A plastic idler gear with a belt groove spins on top of a gearbox cover. It needs a fixed axle that also keeps it from climbing off.

Heights are from the floor.

- The ABS cover has a blind hole from z = 49 down to z = 43.2. Its lowest 3 mm measure 1.98 mm across; above that it widens slightly.
- The gear's bore is 2.1 mm, from z = 49.1 to z = 53. It turns at 267 rpm, greased.
- The belt pulls sideways with up to 5 N at z = 51.2.
- The gear must stay free, without anyone setting a gap.
- Above, there is room up to z = 56.
- It is fitted last, from above, and never removed. 200,000 a year.

"Without anyone setting a gap" decides the shape: the tip stops on the hole's floor, and the length does the rest. From z = 43.2, a shank of 10 mm puts the head's underside at 53.2, 0.2 mm above the gear.

The shank is 2 mm across. If only the deepest 3 mm held it, the belt would act on a lever of 5 mm: 5 x 5 / 0.785 mm³ = 32 MPa. Soft cold-heading steel takes that easily.

Heading from wire makes shank and head in one blow, without waste; turning would cut away most of a 3.8 mm bar. The head is 3.8 mm across and 0.8 mm high, enough to cover the 2.1 mm bore.

The hole's last 3 mm grip the shank with 0.02 mm of interference. A 0.3 mm chamfer leads the tip in.

CAD program (build123d, mm):

```python
"""Idler pin, built upright with its tip at z = 0, which is 43.2 mm above the floor."""

from build123d import *

PIN_D = 2
IDLER_PIN_L = 10
IDLER_HEAD_D = 3.8
IDLER_HEAD_H = 0.8


def outline(points):
    """A polygon through (x, y) or (x, y, corner radius)."""
    with BuildSketch() as s:
        Polygon(*[p[:2] for p in points], align=None)
        for p in points:
            if len(p) > 2:
                fillet(s.vertices().sort_by_distance((p[0], p[1], 0))[0], p[2])
    return s.sketch


def turn(points, *spots, mode=Mode.ADD):
    """Revolves an (r, z) outline about an upright axis at each spot."""
    section = Plane.XZ * outline(points)
    for spot in spots or [(0, 0)]:
        revolve(Pos(spot[0], spot[1]) * section, Axis((spot[0], spot[1], 0), (0, 0, 1)), mode=mode)


def rod_section(d, length, end=0.3):
    return [(0, 0), (d / 2 - end, 0), (d / 2, end), (d / 2, length - end), (d / 2 - end, length), (0, length)]


def idler_pin_section():
    """Its tip stops in the cover's blind boss, which leaves the idler free under the head."""
    head, top = IDLER_HEAD_D / 2, IDLER_PIN_L + IDLER_HEAD_H
    return [*rod_section(PIN_D, IDLER_PIN_L)[:3], (PIN_D / 2, IDLER_PIN_L), (head, IDLER_PIN_L), (head, top - 0.3), (head - 0.3, top), (0, top)]


with BuildPart() as p:
    turn(idler_pin_section())

result = p.part
```
